Two jaws at the end of a robot arm grip a moulding's sprue, about 6 mm thick. One rising pin closes both. Sizes are from this jaw's pivot.

- Pivot: a fixed 4 mm pin. The gripper's axis lies 9.5 mm to one side; the second, identical jaw faces this one across it.
- Drive: a 3 mm hardened cross pin, 14 mm long, on the axis. It rises from 10 to 22 mm above the pivot while the jaw swings 14° from open to shut.
- A 6 mm round rod end carries the pin and moves up the middle between the jaws' tails.
- The housing's slot is 14.4 mm wide and reaches 36 mm above the pivot and 12 mm below it.
- The pin is pushed with 115 N, shared by both jaws.
- Each jaw should press with at least 35 N.
- Millions of cycles; 1,000 a year.

The pin slides in the jaw at every cycle, so wear decides the material: C45, milled in three set-ups, hardened and zinc-plated, then baked.

The jaw is 14 mm wide, with 0.4 mm of play in the housing. From 4.5 mm above the pivot only a tail remains, 3.8 mm thick and 3.2 mm off the middle. The second jaw, turned round, has its tail on the other side, and the 6 mm rod end passes between them with 0.2 mm on each side.

A slanted slot, 3.2 mm wide, joins the pin's places with the jaw open and shut. It leans about 15° from the pin's path, so 12 mm of rise gives the 14° swing with a good force gain. After friction I expect 40 N on a 6 mm sprue, still to be tested.

The gripping face lies 24 to 44 mm below the pivot and meets its partner on the axis. Four round grooves, 4.6 mm apart, and three cross cuts leave teeth that bite into the sprue.

The part in OpenSCAD (millimetres):

```openscad
// Jaw. Drawn shut, about its pivot; the gripper's axis lies toward +x.

$fn = 96;
eps = 0.01;

JAW_PIVOT = [9.5, 207];
JAW_OPEN = 14;
JAW_W = 14;
JAW_REACH = 44;
JAW_EAR = 3.2;
JAW_PIN = 10;  // the pin's height over the pivots when open
JAW_TRAVEL = 12;
JAW_SLOT = 3.2;

middle = JAW_PIVOT[0];
half = JAW_W / 2;
tip = -JAW_REACH;

PIN_OPEN = [
    middle * cos(JAW_OPEN) - JAW_PIN * sin(JAW_OPEN),
    middle * sin(JAW_OPEN) + JAW_PIN * cos(JAW_OPEN)
];
PIN_SHUT = [middle, JAW_PIN + JAW_TRAVEL];
SLOT_WAY = unit(PIN_SHUT - PIN_OPEN);
length = norm(PIN_SHUT - PIN_OPEN) + 5;

// places, width and depth of the grooves that cut the ridges into teeth
places = [-4, 0, 4];
wide = 2.8;
deep = 1.3;

function unit(v) = v / norm(v);
function xy(c) = [c[0], c[1]];
function on_slot(spot, along, across) =
    spot + SLOT_WAY * along + [SLOT_WAY[1], -SLOT_WAY[0]] * across;

// Points of the arc that rounds corner p between its neighbours a and b.
function rounded(a, p, b, radius) =
    let (
        u = unit(a - p),
        v = unit(b - p),
        h = acos(u * v) / 2,
        centre = p + unit(u + v) * radius / sin(h),
        start = p + u * radius / tan(h) - centre,
        from = atan2(start[1], start[0]),
        turn = u[0] * v[1] - u[1] * v[0] < 0 ? 180 - 2 * h : 2 * h - 180,
        n = ceil($fn * abs(turn) / 360)
    )
    [for (i = [0:n]) centre + radius * [cos(from + turn * i / n), sin(from + turn * i / n)]];

// A section through corners [u, v], or [u, v, radius] where the corner is rounded.
module outline(corners) {
    n = len(corners);
    polygon([
        for (i = [0:n - 1])
            let (c = corners[i])
            each len(c) > 2
                ? rounded(xy(corners[(i + n - 1) % n]), xy(c), xy(corners[(i + 1) % n]), c[2])
                : [c]
    ]);
}

// Extrudes a section, drawn in x and z, from lo to hi along y.
module pad(lo, hi) {
    translate([0, hi, 0])
        rotate([90, 0, 0])
            linear_extrude(hi - lo)
                children();
}

difference() {
    union() {
        pad(-half, half)
            outline([
                [-4.5, 4.5], [4.3, 4.5], [4.3, -14, 4], [middle, -24],
                [middle, tip], [2, tip, 1.5], [-4.5, -12, 10]
            ]);
        pad(JAW_EAR, half)
            outline([
                [-4.5, 0],
                [4.3, 0],
                concat(on_slot(PIN_OPEN, -4, 4.8), 3),
                concat(on_slot(PIN_SHUT, 3, 4.8), 1),
                concat(on_slot(PIN_SHUT, 3, -6), 1),
                [-4.5, 4.5]
            ]);
    }

    // the pin's slot, open at the top of the ear
    pad(JAW_EAR - eps, half + eps)
        hull()
            for (along = [-0.5, length - 0.5])
                translate(on_slot(PIN_OPEN, along, 0))
                    circle(d = JAW_SLOT);

    // hollows between the gripping ridges
    pad(-half - eps, half + eps)
        for (k = [0:3])
            translate([middle + 1.9, tip + 3 + 4.6 * k])
                circle(d = 5.4);

    for (y = places)
        translate([middle - deep, y - wide / 2, tip - eps])
            cube([deep + eps, wide, -14 - tip + eps]);

    // pivot hole
    pad(-half - eps, half + eps)
        circle(d = 4.2);
}
```
